- Two are needed in each grill, 3,000 a year, one at each side inside its rear column.
- On the right it keeps drips and moving parts off the mains terminals. On the left it keeps a hanging loop of cable away from the lift and holds it up from the floor.
- Datum: the column's middle, and the inner face of its front wall.
- Column: side walls' inner faces 299 out; rear flange 87 behind the datum face; floor at the column's foot.
- Moving parts of the lift reach 230.5 out. Only the cable's clip, on the left, reaches further, out over the wall; it comes down to 228 above the floor.
- The terminals and fuses need cover up to 195 mm above the floor. The cable loop needs 50 mm of width.
- An arm slot in the front wall begins 228 above the floor and reaches 223.5 out.
- Warm, with some steam and fat through the slots. No load but the cable's weight.

Both sides need a wall, but the right bay wants a roof and the left one a floor. One part does both: it stands upright on the right and is turned over on the left. It is laser cut and folded from 1 mm 304, which resists the steam and spot welds to a stainless column.

The wall is 220 high and stands 236 out, 5.5 mm clear of the lift. It starts 1 mm above the floor, so the cable's clip passes 7 mm over it. Its top flange runs 62 mm out, to within 1 mm of the column's side, as roof or as trough. That covers the terminals with height to spare and gives the cable loop its width.

The roof's sheet stops 2 mm short of the column at the front, 1 mm at the side and 0.5 mm at the rear, and water that ran off it there, or down the column's walls, would get to the mains terminals. So on the right, once the wall is welded in, a bead of neutral silicone closes these three gaps, the 2 mm slit at the wall's front edge above the spot-welded flange, and the 0.5 mm slit all the way down the wall's rear edge. It also runs along the flange's top edge, so that no water creeps in behind the flange between the welds. Water then leaves over the fold, on the lift's side.

A 14 mm flange at the front lies on the column's wall for the spot welds. It is 170 high and stops 25 mm short of the wall's ends, clear of the other fold. The rear edge stops 0.5 mm short of the column's flange, so the part goes in without forcing.

CAD program (CadQuery, mm):

```python
"""Bay wall. Upright it roofs the terminals; upside down it is the trough for the cable loop.

Drawn upright, as on the right. x = 0 is the wall's face towards the lift, 236 out from the column's middle;
y = 0 is the inner face of the column's front wall; z = 0 is half the wall's height, 111 above the floor.
"""

import cadquery as cq

skin = 1
width = 600
column_d = 89
bay_x = 236
bay_h = 220
bay_lap = (14, 170)

deep, top = column_d - 2.5 * skin, bay_h / 2
reach = width / 2 - 2 * skin - bay_x
lap_end = skin / 2 - bay_lap[0]

# Wall and roof, folded from one sheet; on the right, silicone closes the gaps to the column after welding
wall = (
    cq.Workplane("XZ", origin=(0, deep, 0))
    .moveTo(0, -bay_h / 2)
    .lineTo(0, top - 2 * skin)
    .tangentArcPoint((2 * skin, 2 * skin))
    .lineTo(reach, top)
    .lineTo(reach, top - skin)
    .lineTo(2 * skin, top - skin)
    .tangentArcPoint((-skin, -skin))
    .lineTo(skin, -bay_h / 2)
    .close()
    .extrude(deep - 2 * skin)
)

# Lap, folded out from the wall's edge
lap = (
    cq.Workplane("XY", origin=(0, 0, -bay_lap[1] / 2))
    .moveTo(lap_end, 0)
    .lineTo(-skin, 0)
    .tangentArcPoint((2 * skin, 2 * skin))
    .lineTo(skin, deep)
    .lineTo(0, deep)
    .lineTo(0, 2 * skin)
    .tangentArcPoint((-skin, -skin))
    .lineTo(lap_end, skin)
    .close()
    .extrude(bay_lap[1])
)

result = wall.union(lap)
```
